We need 10,000 shafts a year for a 200 W servo motor with a brake and an encoder. Positions run rearward from the mounting face.

- Coupling: 12 h6, plain, starting at -20.6.
- Shaft seal: 12 x 18 x 3, in the housing at -1.1 to 1.9; its lip runs on the shaft.
- Bearings: 12 mm bore at 3 to 11, 10 mm bore at 76 to 84.
- Rotor core: 14 mm bore with a flat 6.565 mm from the axis, 14.5 to 34.5.
- Balance ring, pressed on: 13 mm bore, 34.5 to 36.5.
- Brake hub: 12 mm bore, 40.6 to 49, with a 4 x 4 x 8 key centred at 44.8; the keyway's roof is 7.8 mm from the axis.
- Brake magnet: 13 mm bore, 53 to 75, not touched.
- Encoder hub: 8 mm bore, 91.7 to 99.5, with a set screw at 94.4. It must be clocked to the core.

Everything behind the front bearing goes on from the rear. Loads are 245 N sideways at -10.3, 74 N of thrust and 1.91 N m.

Since the core and all behind it slide on from the rear, the diameters fall from one 16 mm collar: 13.97 for the core, 13.03 for the pressed ring, 11.97 for the brake hub, 10.005 for the bearing and 7.98 for the encoder. The collar also stops the front bearing's inner ring.

The side load bends the shaft by 245 x 17.3 = 4,240 N mm at the front bearing's middle. In 12 mm that is 25 MPa, low for C45, so the coupling's size can run through the bearing.

It is turned from bar, milled, and ground between centres, for which both ends have centre holes. The coupling end is 11.99 mm and the bearing seat 12.005, so the ring slides over the first and grips the second. The seal's lip runs on the first too, and would wear a groove in soft C45. So the shaft must be induction-hardened there to at least 45 HRC before it is ground, and the grinding must leave no spiral marks there. A flat 6.55 mm from the axis drives the core. A second, 3.5 mm from the axis, lies in line with it and clocks the encoder. The key sits 2.5 mm deep.

CAD program (FreeCAD, mm):

```python
"""Shaft."""

import math
import FreeCAD as App
import Part
from FreeCAD import Vector

LEAD = 0.4  # lead-in chamfers
DRILL_POINT = 0.3  # times the diameter
FRONT_BEARING, FRONT_BEARING_Z = (12, 28, 8), 3  # 6001, sealed, C3
SHEET = 0.5
SHAFT_D, SHAFT_OUT, SHAFT_CHAMFER, CENTRE_D, CENTRE_MOUTH, CENTRE_DEPTH = 12, 20.6, 0.5, 1.6, 2.8, 2.5
COLLAR_D = 16
CORE_BORE = 14
CORE_Z = 14.5
ROTOR_SHEETS = 40
CORE_FLAT, STUB_FLAT = 6.55, 3.5  # from the axis; these two flats lie in line and clock the code disc to the magnets
PRESS, BEARING_PRESS, BOND_PLAY = 0.03, 0.005, 0.03  # on the shaft: balance ring, bearings (k5), core and brake hub
BALANCE_BORE = 13
BALANCE_T = 2
BALANCE_Z = CORE_Z + ROTOR_SHEETS * SHEET
NECK_D, TAIL_D, STUB_D, SHAFT_END_Z = 12.9, 11.9, 8, 99.5
KEY_W = 4
KEY_L = 8
KEY_SEAT = 2.5
KEY_Z = 44.8
REAR_BEARING, REAR_BEARING_Z = (10, 26, 8), 76  # 6000, sealed, C3
HUB_Z = 40.6
HUB_L = 8.4
DISC_HUB_Z = 91.7


def tan(angle):
    return math.tan(math.radians(angle))


def turned(*profile):
    """The solid of revolution about z of a (radius, z) profile."""
    points = [Vector(r, 0, z) for r, z in profile]
    face = Part.Face(Part.makePolygon(points + points[:1]))
    return face.revolve(Vector(0, 0, 0), Vector(0, 0, 1), 360)


def shaft_profile():
    """(radius, z) from the output end to the encoder end."""
    collar_z, rear_end = FRONT_BEARING_Z + FRONT_BEARING[2], REAR_BEARING_Z + REAR_BEARING[2] + 0.5
    out, front, core, balance = SHAFT_D - 0.01, SHAFT_D + BEARING_PRESS, CORE_BORE - BOND_PLAY, BALANCE_BORE + PRESS
    hub, rear, stub = SHAFT_D - BOND_PLAY, REAR_BEARING[0] + BEARING_PRESS, STUB_D - 0.02
    return [(d / 2, z) for d, z in [
        (out - 2 * SHAFT_CHAMFER, -SHAFT_OUT), (out, SHAFT_CHAMFER - SHAFT_OUT), (out, FRONT_BEARING_Z), (front, FRONT_BEARING_Z), (front, collar_z),
        (COLLAR_D, collar_z), (COLLAR_D, CORE_Z), (core, CORE_Z), (core, BALANCE_Z - 0.6), (balance, BALANCE_Z - 0.1), (balance, BALANCE_Z + BALANCE_T),
        (NECK_D, BALANCE_Z + BALANCE_T + 0.6), (NECK_D, HUB_Z), (hub, HUB_Z), (hub, HUB_Z + HUB_L + 0.5), (TAIL_D, HUB_Z + HUB_L + 1), (TAIL_D, REAR_BEARING_Z),
        (rear, REAR_BEARING_Z), (rear, rear_end - LEAD), (rear - 2 * LEAD, rear_end), (stub, rear_end), (stub, SHAFT_END_Z - LEAD), (stub - 2 * LEAD, SHAFT_END_Z)]]


SHAFT_FLATS = [(CORE_FLAT, CORE_Z, BALANCE_Z), (STUB_FLAT, DISC_HUB_Z, SHAFT_END_Z)]  # height, from, to

shaft = turned((0, -SHAFT_OUT), *shaft_profile(), (0, SHAFT_END_Z))

# centre holes
centre = turned((0, 0), (CENTRE_MOUTH / 2, 0), (CENTRE_D / 2, (CENTRE_D - CENTRE_MOUTH) / 2 / tan(30)), (CENTRE_D / 2, -CENTRE_DEPTH), (0, -CENTRE_DEPTH - DRILL_POINT * CENTRE_D))
shaft = shaft.cut(centre.rotated(Vector(0, 0, 0), Vector(1, 0, 0), 180).translated(Vector(0, 0, -SHAFT_OUT)))
shaft = shaft.cut(centre.translated(Vector(0, 0, SHAFT_END_Z)))

for height, start, end in SHAFT_FLATS:
    shaft = shaft.cut(Part.makeBox(COLLAR_D, 1, end - start, Vector(-COLLAR_D / 2, height, start)))

# keyway
seat_y, r = SHAFT_D / 2 - KEY_SEAT, KEY_W / 2
low, high = KEY_Z - KEY_L / 2, KEY_Z + KEY_L / 2
a, b = Vector(-r, seat_y, low + r), Vector(r, seat_y, low + r)
c, d = Vector(r, seat_y, high - r), Vector(-r, seat_y, high - r)
slot = Part.Wire([
    Part.Arc(a, Vector(0, seat_y, low), b).toShape(),
    Part.LineSegment(b, c).toShape(),
    Part.Arc(c, Vector(0, seat_y, high), d).toShape(),
    Part.LineSegment(d, a).toShape(),
])
shaft = shaft.cut(Part.Face(slot).extrude(Vector(0, KEY_W, 0)))

result = shaft.removeSplitter()
Part.show(result)
```
